All protective earths of a power cabinet meet on one conductor, 800 a year. It lies flat on a steel plate, over three M8 studs 60 mm apart that also take the earth lugs of the three incoming feeders. Five more leads, up to 16 mm² with M6 ring lugs, come from inside the cabinet: two from the left and three from the right. Each needs its own screw, removable without disturbing the others. From the studs' line, 51 mm are free above and 20 mm below, and 200 mm to each side of the middle stud. A fault can drive 10 kA through it for 0.1 s.

Eight separate connections on one piece call for a thick, plain bar. I saw it from copper, 296 × 25 × 8 mm, and tin it so that the joints stay good.

Three 9 mm holes drop over the studs. The five M6 threads are cut straight into the bar, two at the left and three at the right, 24 mm apart, so that the lugs lie side by side. The 8 mm thickness gives them 1.3 times their diameter in thread, which soft copper needs, and saves loose nuts behind the bar.

The weakest section is at a stud's hole: (25 − 9) × 8 = 128 mm². At 143 A√s/mm² for copper, this bears 10 kA for (143 × 128 / 10,000)² = 3.4 s, far beyond the 0.1 s of the fault.

The part in OpenSCAD (millimetres):

```openscad
// Earth bar.

$fn = 96;

EARTH_X = [-60, 0, 60];
EARTH_BAR = [296, 25];
EARTH_BAR_T = 8;
EARTH_SCREW_X = [-136, -112, 88, 112, 136];  // a screw for each earth lead of the works: supplies, frame, star, core, outlets
CLEAR_8 = 9;
EARTH_SCREW_D = 6;
eps = 0.01;


module holes(d, xs, start, end) {
    for (x = xs)
        translate([x, 0, start - eps])
            cylinder(d = d, h = end - start + 2 * eps);
}


difference() {
    translate([-EARTH_BAR[0] / 2, -EARTH_BAR[1] / 2, 0])
        cube([EARTH_BAR[0], EARTH_BAR[1], EARTH_BAR_T]);
    holes(CLEAR_8, EARTH_X, 0, EARTH_BAR_T);
    holes(EARTH_SCREW_D, EARTH_SCREW_X, 0, EARTH_BAR_T);
}
```
